- Tray of a plug-in server power supply: it carries the circuit board and the front plate, and a cover closes it.
- Datum, mm: x from the module's left side, y inwards from its front face, z up from its underside. The bay takes 68 x 40.4.
- A 40 x 40 x 28 fan fills x 2 to 42, y 2.5 to 30.5, z 0.2 to 40.2. Its four edges along y are rounded 3.
- Front plate: M3 threads inside the left wall at y 34.5, z 11 and 19, and on the floor at x 56, y 20. Its web's left face is at x 45.6, with a screw hole at y 12.5, z 18.7.
- Cover, left skirt: outer face x 0.8, M3 threads at y 40 and 176, z 33.3.
- Cover, right wall: inner face x 67.2, screw holes at y 25 and 176, z 10.5.
- Cover, top and rear: outer faces z 39.3 and y 185.
- Snap points along both seams, at the same heights as the screws: y 66, 94, 122, 150.
- Board standoffs, 4.2 shank: x 7.5 and 60.5, y 58.5 and 179. M3 earth stud: x 59, y 27.5.
- A 150 N pull arrives through the front plate.
- 200,000 a year.

The fan decides the floor. It stands only 0.2 above the underside, so no sheet fits beneath it, and the floor is cut away to x 43.5 and y 31.

The rest is one blank of 0.8 galvanised DX51D, made in a progressive die, which suits 200,000 a year. The left wall rises the full 39.3. The right side needs only a 15 high lip for the cover to lap. Beside the fan, the floor's edge turns up as a web against the front plate's web, so the pull enters at mid-height as well as at the floor and left wall.

Sheet of 0.8 is too thin for a good M3 thread. Where the base takes the thread, on web and lip, a collar is extruded 1 further, giving 1.8 of thread. Where the neighbour has the thread, the hole is countersunk so that the head lies flush and slides in the bay. The lip has dimples and the left wall has holes, to click into the cover. Reliefs 1.2 wide end the bends at the web and the lip.

The model, in OpenSCAD:

```openscad
// Base.

$fn = 96;
eps = 0.01;

WIDTH = 68;
HEIGHT = 39.3;
LENGTH = 185;
T = 0.8;
BEND_R = 0.8;
BEND = T + BEND_R;
RELIEF = 1.2;
COLLAR_D = 3.8;
COLLAR_H = 1;
SINK_D = 4.6;
CLEAR_D = 3.4;
// lapped webs beside the fan
WEB_X = 45.6;
WEB_Y = [7, 18];
WEB_Z = [8, 28.5];
FOOT_X = [47, 65];
LIP_Y = 19;
LIP_HEIGHT = 15;
SEAM_Z = [10.5, 33.3];
// screws in the walls are at [y, z]
FLANGE_SCREWS = [for (z = [11, 19]) [34.5, z]];  // behind the fan
LEFT_SCREWS = [for (y = [40, 176]) [y, SEAM_Z[1]]];
RIGHT_SCREWS = [for (y = [25, 176]) [y, SEAM_Z[0]]];
FOOT_SCREW = [(FOOT_X[0] + FOOT_X[1]) / 2, 20];
// they click into holes, and bond the long seams
DIMPLE_D = 2;
DIMPLE_H = 0.4;
DIMPLE_Y = [66, 94, 122, 150];
LEFT_DIMPLES = [for (y = DIMPLE_Y) [y, SEAM_Z[1]]];
RIGHT_DIMPLES = [for (y = DIMPLE_Y) [y, SEAM_Z[0]]];
FAN_DEPTH = 28;
FAN_Y = 2.5;
FAN_BAY = [43.5, FAN_Y + FAN_DEPTH + 0.5];  // floor and cover are cut away for the fan
HANDLE_Z = 18.7;
MOUNTS = [for (y = [58.5, 179], x = [7.5, 60.5]) [x, y]];
STANDOFF_D = 4.2;
EARTH_STUD = [59, 27.5];

WEB_SCREW = [[(WEB_Y[0] + WEB_Y[1]) / 2, HANDLE_Z]];

bay_x = FAN_BAY[0];
bay_y = FAN_BAY[1];
lip_x = WIDTH - T;
web_root = WEB_X - T + BEND;
web_end = WEB_Y[1] + RELIEF;
lip_start = LIP_Y - RELIEF;

// Points on an arc about [x, y], from angle a to angle b.
function arc(x, y, r, a, b) =
    let (n = ceil($fn * abs(b - a) / 360))
    [for (i = [0:n]) let (t = a + (b - a) * i / n) [x + r * cos(t), y + r * sin(t)]];

// A wall with its outer face at x, and the square bend that joins it to the floor on one side.
// Its top corners are rounded by the radii front and back.
module flange(x, y, length, height, side = 1, front = 1, back = 1) {
    translate([x, y, 0])
        intersection() {
            translate([0, length + eps, 0])
                rotate([90, 0, 0])
                    linear_extrude(length + 2 * eps)
                        mirror([side < 0 ? 1 : 0, 0])
                            polygon([
                                [0, height + eps],
                                each arc(BEND, BEND, BEND, 180, 270),
                                [BEND + eps, 0],
                                [BEND + eps, T],
                                each arc(BEND, BEND, BEND_R, 270, 180),
                                [T, height + eps]
                            ]);
            rotate([90, 0, 90])
                linear_extrude(2 * (BEND + 1), center = true)
                    polygon([
                        [0, -eps],
                        [length, -eps],
                        each arc(length - back, height - back, back, 0, 90),
                        each arc(front, height - front, front, 90, 180)
                    ]);
        }
}

// Places children at [y, z] points in the plane at x, with their axis along +x.
module on_wall(x, points) {
    for (p = points)
        translate([x, p[0], p[1]])
            rotate([0, 90, 0])
                children();
}

// Extruded collar behind the sheet.
module collar() {
    translate([0, 0, -T - COLLAR_H])
        cylinder(h = COLLAR_H + T / 2, d = COLLAR_D);
}

// M3 thread through sheet and collar.
module thread() {
    translate([0, 0, -T - COLLAR_H - eps])
        cylinder(h = T + COLLAR_H + 2 * eps, r = 1.5);
}

// Cone pressed out of the sheet.
module dimple() {
    translate([0, 0, -eps])
        cylinder(h = DIMPLE_H + eps, r1 = DIMPLE_D / 2 + DIMPLE_H + eps, r2 = DIMPLE_D / 2);
}

// Hole through the sheet.
module hole(d) {
    translate([0, 0, -eps])
        cylinder(h = T + 2 * eps, d = d);
}

module countersink() {
    hole(CLEAR_D);
    translate([0, 0, -eps])
        cylinder(h = (SINK_D - CLEAR_D) / 2 + eps, r1 = SINK_D / 2 + eps, r2 = CLEAR_D / 2);
}

module floor() {
    difference() {
        linear_extrude(T)
            polygon([
                [BEND, LENGTH],
                [BEND, 0],
                [BEND + 0.6, 0],
                each arc(BEND + 0.6 + 1, bay_y - 1, 1, 180, 90),
                each arc(bay_x - 1, bay_y - 1, 1, 90, 0),
                each arc(bay_x + 0.5, web_end + 0.5, 0.5, 180, 270),
                each arc(web_root, WEB_Y[1] + RELIEF / 2, RELIEF / 2, 90, -90),
                [web_root, WEB_Y[0]],
                each arc(WIDTH - 0.5, WEB_Y[0] + 0.5, 0.5, 270, 360),
                each arc(WIDTH - 0.5, lip_start - 0.5, 0.5, 0, 90),
                each arc(lip_x - BEND, LIP_Y - RELIEF / 2, RELIEF / 2, 270, 90),
                [lip_x - BEND, LENGTH]
            ]);
        for (p = MOUNTS)
            translate(p) hole(STANDOFF_D);
        translate(EARTH_STUD) hole(3);
    }
}

module left_wall() {
    flange(0, 0, LENGTH, HEIGHT, front = 0.5, back = 1);
}

module web() {
    flange(WEB_X - T, WEB_Y[0], WEB_Y[1] - WEB_Y[0], WEB_Z[1]);
}

module right_lip() {
    flange(lip_x, LIP_Y, LENGTH - 1 - LIP_Y, LIP_HEIGHT, side = -1);
}

module base() {
    difference() {
        union() {
            floor();
            left_wall();
            web();
            right_lip();
            on_wall(WEB_X, WEB_SCREW) collar();
            on_wall(lip_x, RIGHT_SCREWS) collar();
            on_wall(lip_x, RIGHT_DIMPLES) dimple();
        }

        // countersinks, from the outside
        on_wall(0, concat(FLANGE_SCREWS, LEFT_SCREWS)) countersink();
        translate(FOOT_SCREW) countersink();

        on_wall(WEB_X, WEB_SCREW) thread();
        on_wall(lip_x, RIGHT_SCREWS) thread();

        on_wall(lip_x - T, RIGHT_DIMPLES) dimple();
        on_wall(0, LEFT_DIMPLES) hole(DIMPLE_D + 2 * DIMPLE_H);
    }
}

base();
```
